This part closes one side of an arm joint in a palletizing robot and clamps its bearings. Each robot has four, 400 a year.

Measure from the joint's middle, outward. A 40 mm shaft comes through and ends at 62 mm, with an M12 thread in its end. The outer bearing's inner ring ends at 40 mm; your part must push on it. Behind it, a spacer and the second bearing's inner ring pass the push on to a shoulder of the shaft, whose far end is screwed to the fork's other cheek. A seal's 50 mm lip runs from 41 to 48 mm. The fork's cheek lies from 50 to 69 mm and has a 50 mm bore. It is welded, so its position can be off by a millimetre or so, and clamping must not pull it inward.

One M12 x 40 screw does the clamping. In an overrun, 20 kN passes from the shaft to the cheek through your part. The joints work in carton dust.

Three things meet in the same ring of space: the push on the bearing, the seal's running surface and the load path to the cheek. One turned sleeve does all three. It is C45, turned with sleeve and bore in one chucking so that they are concentric, and ground where the seal runs.

The sleeve is 49.97 mm outside and starts at 40 mm, on the inner ring. Its 40.02 mm bore fits over the shaft's end and leaves a wall of 5 mm. In the cheek, 20 kN over 50 x 19 mm is 21 MPa.

The sleeve slides in the cheek and is not fixed to it. The 84 mm flange stops 2 mm short of the cheek, so the screw's pull goes only into the bearings and the weld's error does no harm. The bore ends at 64 mm, 2 mm past the shaft. Beyond it, 13 mm of solid end carries the M12 head.

The part in build123d (millimetres):

```python
"""Pivot cap."""

from build123d import *

T19 = 19.05
CLEAR = {3: 3.4, 4: 4.5, 5: 5.5, 6: 6.6, 8: 9, 10: 11, 12: 13.5, 16: 17.5, 20: 22}
LEAD_IN = 0.6
SLIP = 0.03  # comes off a shaft that is pushed into its bore by hand
TIGHT = 0.02
BLOCK_X = 79
JOURNAL = 40
SLEEVE = 50
BEARING_W = 19
SEAL_W = 7
HUB_SEAT = 21
FORK = 50  # half the gap between a fork's cheeks
FORK_OUT, PIVOT_FLANGE_D, PIVOT_OUT = FORK + T19, 84, 77
CONE_FACE, SHAFT_END, CAP_GAP = HUB_SEAT + BEARING_W, 62, 2  # the gap takes up the welded fork's width
TRUNNION_SHOULDER = BLOCK_X + SEAL_W + 1
TRUNNION_END = TRUNNION_SHOULDER + BEARING_W
Z = Vector(0, 0, 1)


def steps(*lengths):
    """The half section of a stepped round body, from rows of (diameter, from z, to z)."""
    with BuildSketch(Plane.XZ) as sketch:
        for d, z0, z1 in lengths:
            with Locations((0, min(z0, z1))):
                Rectangle(d / 2, abs(z1 - z0), align=(Align.MIN, Align.MIN))
    return sketch.sketch


def rims(part, *circles):
    """The round edges about the z axis that are given as (diameter, z)."""
    return [e for e in part.edges().filter_by(GeomType.CIRCLE)
            if any(abs(2 * e.radius - d) < 0.01 and (e.arc_center - Z * z).length < 0.01 for d, z in circles)]


def pivot_cap(*outboard):
    """Its sleeve floats in the other cheek, and one screw clamps it, both cones and their spacer against the shaft's shoulder."""
    sleeve = SLEEVE - SLIP
    with BuildPart() as part:
        revolve(steps((sleeve, CONE_FACE, PIVOT_OUT), (PIVOT_FLANGE_D, FORK_OUT + CAP_GAP, PIVOT_OUT), *outboard))
        revolve(steps((JOURNAL + TIGHT, CONE_FACE, SHAFT_END + 2), (CLEAR[12], CONE_FACE, TRUNNION_END)), mode=Mode.SUBTRACT)
        chamfer(rims(part, (sleeve, CONE_FACE), (JOURNAL + TIGHT, CONE_FACE), (PIVOT_FLANGE_D, PIVOT_OUT), *[(d, z) for d, _, z in outboard]), LEAD_IN)
    return part.part


result = pivot_cap()
```
